Above the entrance of an air shower, a panel must close the front of the roof box between two side boxes that stand 854 mm apart. It is 145 mm high and flush with the front.

Take the middle of its lower front edge as datum. A door frame lies directly below, with two M5 threads 150 mm to either side and 12 mm back; the frame may need shifting 0.8 mm. The chamber's ceiling ends 90 mm back in an upright flange, from 35 to 55 mm high, to which this part is joined. A removable roof lid starts just behind the same line, level with the top. The door's leads come up 270 mm to the left and 55 mm back, through a rubber grommet for a 25 mm hole. A pull on the locked door puts up to 430 N on the frame, shared with its uprights. 400 a year; wiped with alcohol.

Front, top and bottom all have to be closed, so I fold them from one sheet and keep seams off the face. It is brushed stainless steel 304, 0.91 mm thick and 853 mm long, which leaves 0.5 mm at each side box.

The section is a C, open to the rear: a 145 mm front with 90 mm of top and bottom. At the back of the bottom, an upstand of 55 mm reaches the top of the ceiling's flange, so the two can be spot welded there. At the back of the top, a 10 mm lip turns down. It stiffens the free edge beside the lid and leaves the rear open for a hand and a hex key.

The bottom has two 6.6 mm holes, which give the M5 screws 0.8 mm of play each way, and the 25 mm hole for the grommet. The pull on the frame acts along the bottom sheet, in its own plane, where even thin sheet is stiff.

The model, in build123d:

```python
"""Entry header."""

from math import acos, sin, tan
from build123d import *

SKIN = 0.91
CLEAR = {3: 3.4, 4: 4.5, 5: 5.5, 6: 6.6, 8: 9}  # ISO 273 clearance holes
WIDTH, DEPTH, HEIGHT = 1290, 1000, 2100
BASE_H = 40
COLUMN_W = 218
HEADER_H = 145
CHAMBER_H, FRAME_D = 1950, 90
X_OUT, Y_END = WIDTH / 2, DEPTH / 2
X_BOX = X_OUT - COLUMN_W
Z_FRAME = HEIGHT - HEADER_H
Z_CEILING = BASE_H + CHAMBER_H
FLANGE = 20
FRAME_SCREW_IN = 12
HEAD_SCREW_XS = (-150, 150)
DOOR_CABLE_X = -270
DOOR_CABLE_Y = 55 - Y_END
HEADER_LIP = 10
HEADER_PLAY = 0.5
GROMMET_HOLE = 25
X, Y, Z = Vector(1, 0, 0), Vector(0, 1, 0), Vector(0, 0, 1)


def on(x, y, z, axis=Z, across=None):
    """A place whose own z runs along axis, and its own x along across."""
    return Location(Plane((x, y, z), x_dir=across or (Y if axis.X else X), z_dir=axis))


def within(home, places):
    return [home * p for p in places]


def at_exit(place):
    """The exit door's place for a piece that is symmetric about its own XZ plane."""
    plane = Plane(place)
    origin, across, axis = (Vector(v.X, -v.Y, v.Z) for v in (plane.origin, plane.x_dir, plane.z_dir))
    return on(*origin, axis, across)


def both_doors(*places):
    return [*places, *map(at_exit, places)]


HEAD_SCREWS = [Pos(x, -Y_END + FRAME_SCREW_IN, Z_FRAME + SKIN) for x in HEAD_SCREW_XS]
HEADER = Pos(0, -Y_END, Z_FRAME)
HEADER_GROMMETS = both_doors(Pos(DOOR_CABLE_X, DOOR_CABLE_Y, Z_FRAME + SKIN / 2))


def outline(*points):
    """A closed sketch through points (u, v); (u, v, r) rounds that corner."""
    spots, ends, edges = [Vector(*p[:2]) for p in points], [], []
    for k, (spot, point) in enumerate(zip(spots, points)):
        if len(point) == 2:
            ends.append((spot, spot))
            continue
        back, ahead = ((spots[i % len(spots)] - spot).normalized() for i in (k - 1, k + 1))
        half = acos(back.dot(ahead)) / 2
        reach, bulge = point[2] / tan(half), point[2] / sin(half) - point[2]
        ends.append((spot + back * reach, spot + ahead * reach))
        edges.append(Edge.make_three_point_arc(ends[-1][0], spot + (back + ahead).normalized() * bulge, ends[-1][1]))
    edges += [Edge.make_line(a[1], b[0]) for a, b in zip(ends, ends[1:] + ends[:1]) if (a[1] - b[0]).length > 1e-6]
    face = Face(Wire(edges))
    return face if face.normal_at().Z > 0 else -face


def folded(t, *points, radius=None):
    """The section of sheet t that lies to the left of the line through points; a bend's inner radius is its point's third number, radius, or t."""
    spots = [Vector(*p[:2]) for p in points]
    ways = [(b - a).normalized() for a, b in zip(spots, spots[1:])]
    near, far = [], []
    for k, (spot, point) in enumerate(zip(spots, points)):
        before, after = ways[max(k - 1, 0)], ways[min(k, len(ways) - 1)]
        other = spot + Z.cross(before + after) * (t / (1 + before.dot(after)))
        r = point[2] if len(point) > 2 else radius or t
        radii = ((), ()) if k in (0, len(ways)) else ((r + t,), (r,)) if before.cross(after).Z > 0 else ((r,), (r + t,))
        near.append((spot.X, spot.Y, *radii[0]))
        far.append((other.X, other.Y, *radii[1]))
    return outline(*near, *far[::-1])


def pierce(d, places, home=Pos(), reach=8):
    """Holes along the axes of places; home is where the piece stands among them."""
    with Locations(*within(home.inverse(), places)):
        Cylinder(d / 2, 2 * reach, mode=Mode.SUBTRACT)


def fold_header():
    upstand = Z_CEILING + FLANGE - Z_FRAME
    extrude(Plane.YZ * folded(SKIN, (FRAME_D, HEADER_H - HEADER_LIP), (FRAME_D, HEADER_H), (0, HEADER_H), (0, 0), (FRAME_D, 0), (FRAME_D, upstand)), X_BOX - HEADER_PLAY, both=True)
    pierce(CLEAR[6], HEAD_SCREWS, HEADER)


with BuildPart() as header:
    fold_header()
    pierce(GROMMET_HOLE, HEADER_GROMMETS, HEADER)

result = header.part
```
